Dirty water must not slip round the filter of a pool cleaner. The filter's frame is pushed up from below toward a flat roof, and this part closes the gap between them.

Take the roof as datum and its middle as centre. The roof is flat over 253.4 × 151.4 mm with 25.7 mm corners; beyond that it curves down into the walls on a 1.4 mm radius. Windows in it reach 117 mm lengthwise and 66 mm crosswise from the centre, and the corners there have a 14 mm radius. The frame's lip is 252.7 × 150.7 mm outside and 1.6 mm wide, and stops 1.4 mm below the roof. It may sit 1.5 mm off centre across the well.

The frame comes out daily, and the part must stay on the roof. It should also push the frame down a little when the catches open. Suction is 0.02 bar. 50,000 a year.

The lip stops 1.4 mm short of the roof every time, but neither moulding is perfectly flat over 250 mm. A soft foam ring evens that out. At 2 mm thick it is squeezed by 0.6 mm, or 30%, and its spring-back gives the push that starts the frame downward.

The foam is soft EPDM with an adhesive face, so it stays on the roof while the frame goes in and out.

Outside, the ring measures 255 × 153 mm. It reaches 0.8 mm past the flat of the roof all round, and its edge bends a little way round the curve. It is 4.8 mm wide, far wider than the lip, because the frame can sit to one side. Moved 1.5 mm outward, the lip still has 1.2 mm of its width on foam; moved inward, it is covered fully. A ring that stopped where the curve begins would keep only 0.4 mm of the lip on foam. That is too little: a die-cut foam ring laid by hand can be 0.5 mm out of place, and the lip would then miss it along one side and leave a slit 0.1 mm wide beside the foam's edge, where dirty water slips through. With the larger ring, 0.7 mm of the lip is on foam even then. The inner edge is 5.7 mm clear of the windows along the sides and 4.9 mm at the corners.

A flat ring of one thickness needs no mould, so it is die cut from sheet.

The model, in CadQuery:

```python
"""Filter gasket. It shuts the way round the filter, and its spring-back starts the frame downward when the catches open. The lip meets the face at z = 0; the roof lies at z = 2."""

import cadquery as cq

BASKET_L = 246
BASKET_W = 144
BASKET_R = 22
FRAME_L, FRAME_W, FRAME_R = BASKET_L + 7, BASKET_W + 7, BASKET_R + 3.5
GASKET_T = 2
GASKET_W = 4.8
GASKET_OVER = 1.0  # the outer 0.8 bends round the curve at the roof's edge


def rounded_plate(grow):
    return (
        cq.Workplane("XY")
        .rect(FRAME_L + 2 * grow, FRAME_W + 2 * grow)
        .extrude(GASKET_T)
        .edges("|Z")
        .fillet(FRAME_R + grow)
    )


gasket = rounded_plate(GASKET_OVER).cut(rounded_plate(GASKET_OVER - GASKET_W))

result = gasket
```
